This part closes the underside of a palm-sized camera. Datum: table z = 0, upright axis x = y = 0, in mm.

- Round shell above: outside radius 27.4 and bore radius 25.7 at its lower edge, z = 8.5. A rib in the bore at -x, 1.2 wide, reaches in to radius 24.6 and must stop the shell turning. A moulding stub hangs up to 0.7 below the rib.
- Metal frame: from z = 6.1 up, radius 24, flat at x = 22.7; four posts at (±18.3, ±11.8) reach out to radius 24.52 at z = 6.1. Four bosses with 1.53 pilot holes end at z = 3.2, at (±19.3, ±6), for thread-forming screws 1.7 x 5 with heads 3.2 x 1.4.
- Tripod boss: 9.7 diameter, central, down to z = 0.5; its shoulder rests at z = 2.
- Feet: four, 4.4 diameter x 1.5, at (±17, ±11.3), 0.5 proud.
- Sounder: 13 diameter x 3, at (0, -14), facing down.
- Radio antenna just inside the rim.
- Wrist-strap loop 1.4 thick at +x, pulled outward with 50 N.

We need 60,000 a year.

The antenna rules out metal, and the strap and daily handling want a tough plastic, so the cap is moulded in PC-ABS.

A spigot rises to z = 9.7 inside the shell with 0.1 mm of radial play. Its notch is 1.4 wide for the 1.2 rib and goes 0.8 below the joint, which leaves room for the stub.

The bore's radius is 24.85 at its top, which leaves 0.2 at the frame's posts at z = 6.1 and a spigot wall of 0.72. A bore 0.15 tighter would clear the posts by only 0.05, less than the spigot's play and the spread of a moulding this wide, and some caps would bind on them.

The floor is 1.5 thick. Screw heads sit in 3.6 wells under seats that end at z = 3.2, against the frame's bosses. Recesses 1 deep leave the feet 0.5 proud. A collar centres the sounder over three slots of 8 x 1.5.

For the strap, a groove from each side meets a 1.7 tunnel behind a bar 9.6 wide. The bar stays joined to the skin above and below, so the pull shears two long edges instead of bending a thin pin. Two slides that meet in the passage can form it. The rims are rounded 0.4 to spare the cord. The bar's two inner edges, where the pulled cord turns out of the tunnel, would chafe it if left sharp; they are rounded 0.2, as the bar's ends, 0.6 thick, have no room for another 0.4.

CAD program (CadQuery, mm):

```python
"""Bottom cap."""

import math
import cadquery as cq

DRAFT = 1  # degrees, on plastic bosses and ribs
FIT = 0.15  # play of moulded and cast seats, keys and glue lines, on the size
BIG_CLEAR = 1.9
WELL_D = 3.6
BASE_R, BELLY_Z, BELLY_ARC = 28.2, 18, 60  # widest radius, its height, radius of the side's arc
SOLE_Z = 0.5
CAP_TOP = 8.5
CAP_ROUND, CAP_FLOOR = 3.4, 2
CAP_BORE, SPIGOT_TOP = 24.85, 9.7  # the bore's radius at the spigot's top; lower down it clears the frame's posts by 0.2
SLEEVE_BORE = (25.7, 25.2)  # the sleeve is the round shell above; its bore's radius at z = 8.5 and at z = 28.6
KEY_W = 1.2
KEY_DEPTH, KEY_RELIEF = 2.4, 0.8  # the rib's size into the wall; the sleeve is gated on the rib's end, and the cap's notch goes so much deeper for the stub
FOOT_D, FOOT_T, FOOT_PITCH = 4.4, 1.5, (34, 22.6)  # the feet give until the tripod socket lands on its plate
STRAP_X, STRAP_Z, STRAP_D, STRAP_BAR, STRAP_WALL_X = 25.1, 6.1, 1.7, 9.6, 23.2
HEEL_X, HEEL_R, HEEL_TOP, HEEL_BLEND, STRAP_ROUND = 26.45, 13, 5, 3, 0.4
STRAP_TURN = 0.2  # radius of the bar's inner edges, where the pulled cord turns
CAP_SCREW_PITCH, CAP_SCREW_Z, CAP_BOSS_TOP = (38.6, 12), 2.1, 3.2
SOUNDER_Y = -14
SOUNDER_Z = 2.6
SOUNDER_D = 13
SOCKET_D = 9.6
DECK_SEAT_Z = 28.6


def slope(degrees):
    return math.tan(math.radians(degrees))


def grid(pitch):
    """The four corners of a rectangle about the origin."""
    return [(i * pitch[0] / 2, j * pitch[1] / 2) for i in (-1, 1) for j in (-1, 1)]


def pins(z, spots, d, length, draft=0.0):
    """Round pins of diameter d standing at height z, narrowing by the draft over their length."""
    places = cq.Workplane("XY", origin=(0, 0, z)).pushPoints(spots)
    if not draft:
        return places.circle(d / 2).extrude(length)
    cone = cq.Solid.makeCone(d / 2, d / 2 - length * slope(draft), length)
    return places.eachpoint(lambda loc: cone.moved(loc), True)


def barrel_r(z):
    return BASE_R - BELLY_ARC + math.sqrt(BELLY_ARC**2 - (z - BELLY_Z) ** 2)


def sleeve_bore(z):
    return SLEEVE_BORE[0] + (SLEEVE_BORE[1] - SLEEVE_BORE[0]) * (z - CAP_TOP) / (DECK_SEAT_Z - CAP_TOP)


spigot_r = sleeve_bore(SPIGOT_TOP) - 0.1

# The seams of the heel and the body are turned away from where they blend
heel = pins(SOLE_Z, [(HEEL_R - HEEL_X, 0)], 2 * HEEL_R, HEEL_TOP - SOLE_Z, -1.5).rotate((0, 0, 0), (0, 0, 1), 180)

room_h = SPIGOT_TOP - CAP_FLOOR
room = (
    pins(CAP_FLOOR, [(0, 0)], 2 * (CAP_BORE - room_h * slope(2)), room_h, -2)
    .faces("<Z")
    .edges()
    .fillet(CAP_ROUND - 1)
)
# wall behind the strap passage
wall_less = 2 * 12 * slope(DRAFT)
room = room.cut(
    cq.Workplane("XY", origin=(STRAP_WALL_X + 5, 0, 0))
    .rect(10.4, 30)
    .workplane(offset=12)
    .rect(10.4 - wall_less, 30 - wall_less)
    .loft(ruled=True)
)

heights = [SOLE_Z + (CAP_TOP - SOLE_Z) * k / 6 for k in range(7)]
cap = (
    cq.Workplane("XZ")
    .spline([(barrel_r(z), z) for z in heights])
    .lineTo(0, CAP_TOP)
    .lineTo(0, SOLE_Z)
    .close()
    .revolve(360, (0, 0, 0), (0, 1, 0))
    .rotate((0, 0, 0), (0, 0, 1), 180)
    .faces("<Z")
    .edges()
    .fillet(CAP_ROUND)
)
cap = cap.union(heel).faces("%CONE").edges("not <Z").fillet(HEEL_BLEND)

spigot = (
    cq.Workplane("XZ")
    .polyline([(0, CAP_TOP), (spigot_r, CAP_TOP), (spigot_r, SPIGOT_TOP - 0.3), (spigot_r - 0.3, SPIGOT_TOP), (0, SPIGOT_TOP)])
    .close()
    .revolve(360, (0, 0, 0), (0, 1, 0))
)
cap = cap.union(spigot).cut(room)

# notch for the sleeve's key
cap = cap.cut(
    cq.Workplane("XY", origin=(-CAP_BORE, 0, CAP_TOP - KEY_RELIEF))
    .rect(KEY_DEPTH + 1, KEY_W + 0.2)
    .extrude(KEY_RELIEF + 2)
)

# Strap passage: a groove from each side, and a tunnel behind the bar between them
cap = cap.cut(cq.Workplane("XZ", origin=(STRAP_X, 15, STRAP_Z)).circle(STRAP_D / 2).extrude(30))
for side in (1, -1):
    cap = cap.cut(
        cq.Workplane("YZ", origin=(STRAP_X, side * (STRAP_BAR / 2 + 6), STRAP_Z))
        .slot2D(12, STRAP_D)
        .extrude(5)
    )
mouths = [e for wire in cap.faces("%REVOLUTION").val().innerWires() for e in wire.Edges()]
cap = cap.newObject(mouths).fillet(STRAP_ROUND)
for side in (1, -1):  # a quarter ring, slimmer than the tunnel, rounds each inner edge of the bar and touches nothing else
    turn_x, turn_y = STRAP_X + STRAP_D / 2 + STRAP_TURN - 0.01, side * (STRAP_BAR / 2 - STRAP_TURN + 0.01)
    cap = cap.cut(
        cq.Workplane("XZ", origin=(0, turn_y, 0))
        .moveTo(turn_x - STRAP_TURN - STRAP_D / 2 + 0.1, STRAP_Z)
        .circle(STRAP_D / 2 - 0.1)
        .revolve(90, (turn_x, 0, 0), (turn_x, -side, 0))
    )

# Underside
sounder = [(0, SOUNDER_Y)]
cap = (
    cap.union(pins(CAP_FLOOR, grid(FOOT_PITCH), FOOT_D + 2.2, FOOT_T - SOLE_Z - 0.3, DRAFT))
    .cut(pins(SOLE_Z, grid(FOOT_PITCH), FOOT_D + 0.2, FOOT_T - SOLE_Z))
    .union(pins(CAP_FLOOR, grid(CAP_SCREW_PITCH), WELL_D + 2.2, CAP_BOSS_TOP - CAP_FLOOR, DRAFT))
    .cut(pins(SOLE_Z, grid(CAP_SCREW_PITCH), WELL_D, CAP_SCREW_Z - SOLE_Z, DRAFT))
    .cut(pins(SOLE_Z, grid(CAP_SCREW_PITCH), BIG_CLEAR, CAP_BOSS_TOP))
    .cut(pins(SOLE_Z, [(0, 0)], SOCKET_D + 0.4, CAP_FLOOR))
    .union(pins(CAP_FLOOR, sounder, SOUNDER_D + 2, 1.5, DRAFT))
    .cut(pins(SOUNDER_Z, sounder, SOUNDER_D + FIT, 2, -DRAFT))
    .cut(pins(CAP_FLOOR, sounder, SOUNDER_D - 1.6, 2))  # room in front of the diaphragm
)
# sound slots
cap = cap.cut(
    cq.Workplane("XY", origin=(0, SOUNDER_Y, SOLE_Z))
    .pushPoints([(0, y) for y in (-2.7, 0, 2.7)])
    .rect(8, 1.5)
    .extrude(CAP_FLOOR)
    .edges("|Z")
    .fillet(0.7)
)

result = cap
```
